On a bench-top walking machine, the inner legs turn on ball bearings round a 9.99 mm hip shaft, a stainless steel tube with an 8 mm bore, and something must keep them from wandering along it. This part sits on the shaft against the outer face of one bearing and turns with the shaft. The bearing measures 10 × 19 × 5 mm, and its inner ring is 12.9 mm across; the outer ring moves against it and must not be touched. The next leg's boss is 20 mm from the bearing's face. It must lock anywhere along the shaft, with nothing standing proud that could catch. The largest push is the machine's own weight, 16 N, when it is laid on its side. The yearly number is four.

Only the inner ring may be touched, so the face toward the bearing has a nose 12.8 mm across, just inside the ring's 12.9 mm. It stands 0.6 mm proud, which keeps the rest of the collar off the outer ring.

An M4 × 8 set screw locks it anywhere on the shaft, and the screw's length sets the diameter. From the shaft's surface, 5 mm from the axis, an 8 mm screw ends at 13 mm, so a 28 mm collar hides it and nothing can catch. The screw sits 4.8 mm from the nose's face, in the middle of the full-diameter part. The shaft's wall is only 1 mm thick and a hard-driven screw would dent it, so this one is tightened to just 0.2 N m. With a torque factor of 0.2 it then presses with 0.2 / (0.2 × 0.004) = 250 N, and at a friction of 0.15 on both sides of the shaft it holds 2 × 0.15 × 250 = 75 N, against the 16 N push. Medium threadlocker keeps so light a screw from shaking loose.

The collar is 9 mm long and takes up less than half of the 20 mm gap. The bore is 10.02 mm, to slide on the shaft, and the outer edges have 1 mm chamfers. It is turned from 6061-T6 bar and cross-drilled and tapped; 16 N asks for nothing stronger.

CAD program (CadQuery, mm):

```python
"""Small hip collar. Its nose, on z = 0, bears on the bearing's inner ring."""

import cadquery as cq

LEAD = 0.4
SLIP = 0.02
S_HIP_BEARING = (10, 19, 5, 12.9)  # 6800
S_HIP_SCREW = 4
S_COLLAR_D, S_COLLAR_W, S_COLLAR_EDGE, S_NOSE_D, S_NOSE = 28, 9, 1, 12.8, 0.6
S_COLLAR_SCREW_Z = (S_COLLAR_W + S_NOSE) / 2

r, b, c = S_COLLAR_D / 2, (S_HIP_BEARING[0] + SLIP) / 2, S_COLLAR_EDGE

collar = (
    cq.Workplane("XZ")
    .polyline([
        (b, 0), (S_NOSE_D / 2, 0), (S_NOSE_D / 2, S_NOSE), (r - c, S_NOSE), (r, S_NOSE + c), (r, S_COLLAR_W - c), (r - c, S_COLLAR_W),
        (b + LEAD, S_COLLAR_W), (b, S_COLLAR_W - LEAD),
    ])
    .close()
    .revolve(360, (0, 0, 0), (0, 1, 0))
)

# set screw
screw_hole = cq.Workplane("XZ", origin=(0, 0, S_COLLAR_SCREW_Z)).circle(S_HIP_SCREW / 2).extrude(-r)

result = collar.cut(screw_hole)
```
